- Passes the clamping force of a lock nut to the inner rings of a bearing pair on a ball screw's 12 mm journal.
- Datum: the outer face of the front inner ring, which is 20.2 mm in diameter.
- The M12 x 1 thread on the journal runs from 3 to 14 mm in front of that face.
- The lock nut is 21 mm in diameter and 8 mm long, and needs its full thread.
- A fixed bearing cover stands round the journal, with an 18 mm bore and its outer face 2.8 mm in front of the datum. Nothing that turns may touch it.
- Thrust 1.9 kN; 3,000 rpm.
- 400 are needed a year.

The lock nut can't press on the ring directly: it is wider than the cover's bore, and the thread stops 3 mm short. The length must be over 3 mm for the nut to reach full thread, and at most 14 − 8 = 6 mm for it to stay on that thread. I take 5 mm, which also leaves 2.2 mm between nut and cover.

The outside is 17 mm, 0.5 mm clear of the cover all round. The bore is 12.1 mm, so it slides over the journal. Inside its 0.3 mm edge chamfers it bears on 85 mm². An M12 x 1 lock nut tightened to the usual 8 N m clamps with about 4 kN. With the whole thrust on top that makes at most 5.9 kN, or 70 MPa, which C45 takes without hardening.

It is turned from bar, and both faces are then ground parallel. A skewed face would bend the journal when the nut is tightened and make the screw run out.

The part in build123d (millimetres):

```python
"""Spacer."""

from build123d import *

FIXED_BEARING = (12, 32, 10)
SPACER_D, SPACER_L = 17, 5
PILOT_PLAY = 0.1


def turned(profile):
    """A solid of revolution about Z from (radius, z) corners."""
    with BuildPart() as solid:
        with BuildSketch(Plane.XZ):
            Polygon(*profile, align=None)
        revolve(axis=Axis.Z)
    return solid.part


def ring(bore, outside, width, edge=0.3):
    r0, r1 = bore / 2, outside / 2
    return turned([(r0, edge), (r0 + edge, 0), (r1 - edge, 0), (r1, edge), (r1, width - edge), (r1 - edge, width), (r0 + edge, width), (r0, width - edge)])


with BuildPart() as spacer:
    add(ring(FIXED_BEARING[0] + PILOT_PLAY, SPACER_D, SPACER_L))

result = spacer.part
```
